This is the bottom member of a forklift's outer mast. It joins the two rails and takes the thrust of both lift rams. Sizes are in mm; x is from the truck's centre, y from the chassis wall that the mast is bolted to.

- Rams at (±360, 115) push down with up to 42 kN each. Their spigots are 40 in diameter and 32 long, and must not lift out.
- Mast rails stand on it at y 170 to 330, with their backs at x ±410. An upright back plate, 30 thick, stands at y 0 to 30.
- When the mast is down, its two inner rails land on the foot at x ±270 to ±335, y 170 to 330. They then carry the load in place of the rams, up to 42 kN each.
- Two measuring wheels run on the floor through it. Each needs at least 120 × 140 clear about (±185, 200), and M6 threads at x ±156 and ±214, y 300.
- A wire encoder needs M6 threads at x 30, y 208 and 312.
- A laser scanner hangs 8 above it at (0, 395), reaches back to y 447 and needs a guard from below.
- The load wheels' supports begin at x ±460.
- 20 a year; welded into the mast.

The rams set the thickness. Each stands between the back plate and a rail, 85 mm from one and 55 mm from the other, so 42 kN bends the plate with about 1.4 kN m. Beside the spigot hole 141 mm of width remains. At 40 mm thick that gives 37 N/mm², and the full spigot length has a seat. The inner rails load it less: their 42 kN acts 31 mm inside the outer rails, so it bends 160 mm of width with at most 1.3 kN m, which gives about 30 N/mm².

I flame-cut it from S355, which welds well to the rails. It is 864 mm wide and stops 28 mm short of the wheel supports. The spigot holes are bored to 40.5 mm afterwards, because a flame cut through 40 mm can't hold so small a play, and an M12 thread from each side edge takes a set screw that holds the ram down.

The wheel windows are 130 × 150 mm with 25 mm corners. As drawn they miss the brief: these corners cut 3 mm into those of the 120 × 140 that must stay clear. Their radius must come down to 15 mm, which just clears it. A tongue runs back to y 450 under the scanner, so an obstacle from below meets steel first. The M6 threads are blind, 14 mm deep.

The part in FreeCAD (millimetres):

```python
"""Mast foot. y is measured from the truck's front: the chassis wall, the brief's y = 0, lies at REAR_Y = 1590. z = 0 is the underside."""

import math
import FreeCAD as App
import Part
from FreeCAD import Vector

SIDES = (-1, 1)
X, Z = Vector(1, 0, 0), Vector(0, 0, 1)
PITCH = {3: 0.5, 4: 0.7, 5: 0.8, 6: 1, 8: 1.25, 10: 1.5, 12: 1.75, 16: 2, 20: 2.5, 24: 3, 13.2: 1.337, 21: 1.814, 22: 1.5, 33.2: 2.309}
REAR_Y = 1590
AXLE_Y = 1780
MEASURE_X = 185
MEASURE_ARM = 110
MEASURE_HOLES = [(s * 29, MEASURE_ARM) for s in SIDES]
CHANNEL = (160, 65, 18)
RAIL_Y = 1840
RAIL_FRONT = RAIL_Y + CHANNEL[0] / 2
FOOT_T = 40
YOKE_HALF = 440
RAM_X = 360
RAM_Y = 1705
RAM_SPIGOT = 40
WIRE_AT, WIRE_HOLES = (30, 1850), [(0, s * 52) for s in SIDES]
REAR_SCANNER_Y = 1925
MEASURE_SCREWS = [(s * MEASURE_X + x, AXLE_Y + y) for s in SIDES for x, y in MEASURE_HOLES]


def contour(points):
    """A face inside corners (x, y) and rounded corners (x, y, radius)."""
    edges, ends = [], []
    for before, here, after in zip([points[-1], *points], points, [*points[1:], points[0]]):
        p = Vector(here[0], here[1], 0)
        if len(here) == 3 and here[2]:
            a = (Vector(before[0], before[1], 0) - p).normalize()
            b = (Vector(after[0], after[1], 0) - p).normalize()
            half = a.getAngle(b) / 2
            reach, rise = here[2] / math.tan(half), here[2] / math.sin(half) - here[2]
            start, end = p + a * reach, p + b * reach
            arc = Part.Arc(start, p + (a + b).normalize() * rise, end).toShape()
            ends.append((start, end, arc))
        else:
            ends.append((p, p, None))
    for (_, end, arc), (start, _, _) in zip(ends, ends[1:] + ends[:1]):
        if arc:
            edges.append(arc)
        edges.append(Part.LineSegment(end, start).toShape())
    return Part.Face(Part.Wire(edges))


def symmetric(points):
    """The right half of an outline, and its mirror image after it."""
    return points + [(-p[0], *p[1:]) for p in reversed(points)]


def rect(x0, x1, y0, y1, radius=0):
    return contour([(x0, y0, radius), (x1, y0, radius), (x1, y1, radius), (x0, y1, radius)])


def window(centre, size, radius):
    return rect(centre[0] - size[0] / 2, centre[0] + size[0] / 2, centre[1] - size[1] / 2, centre[1] + size[1] / 2, radius)


def holes(shape, points, way, d, depth):
    for p in points:
        shape = shape.cut(Part.makeCylinder(d / 2, depth, Vector(*p), way))
    return shape


def tapped(shape, points, way, d, depth):
    """Blind threads, with the tap drill three pitches deeper."""
    shape = holes(shape, points, way, d, depth)
    return holes(shape, points, way, round((d - PITCH[d]) * 20) / 20, depth + 3 * PITCH[d])


def moved(points, by):
    return [(x + by[0], y + by[1]) for x, y in points]


def level(points, z):
    return [(x, y, z) for x, y in points]


outline = contour(symmetric([(YOKE_HALF - 8, REAR_Y), (YOKE_HALF - 8, RAIL_FRONT + 15, 15), (110, RAIL_FRONT + 15, 20), (80, REAR_SCANNER_Y + 115, 30)]))
plate = outline.extrude(Z * FOOT_T)
plate = holes(plate, [(s * RAM_X, RAM_Y, 0) for s in SIDES], Z, RAM_SPIGOT + 0.5, FOOT_T)
for s in SIDES:
    plate = plate.cut(window((s * MEASURE_X, AXLE_Y + 10), (130, 150), 25).extrude(Z * FOOT_T))
plate = tapped(plate, level(moved(WIRE_HOLES, WIRE_AT) + MEASURE_SCREWS, FOOT_T), Z * -1, 6, 14)
for s in SIDES:
    plate = holes(plate, [(s * (YOKE_HALF - 8), RAM_Y, FOOT_T / 2)], X * -s, 12, YOKE_HALF - 8 - RAM_X)

result = plate
Part.show(result)
```
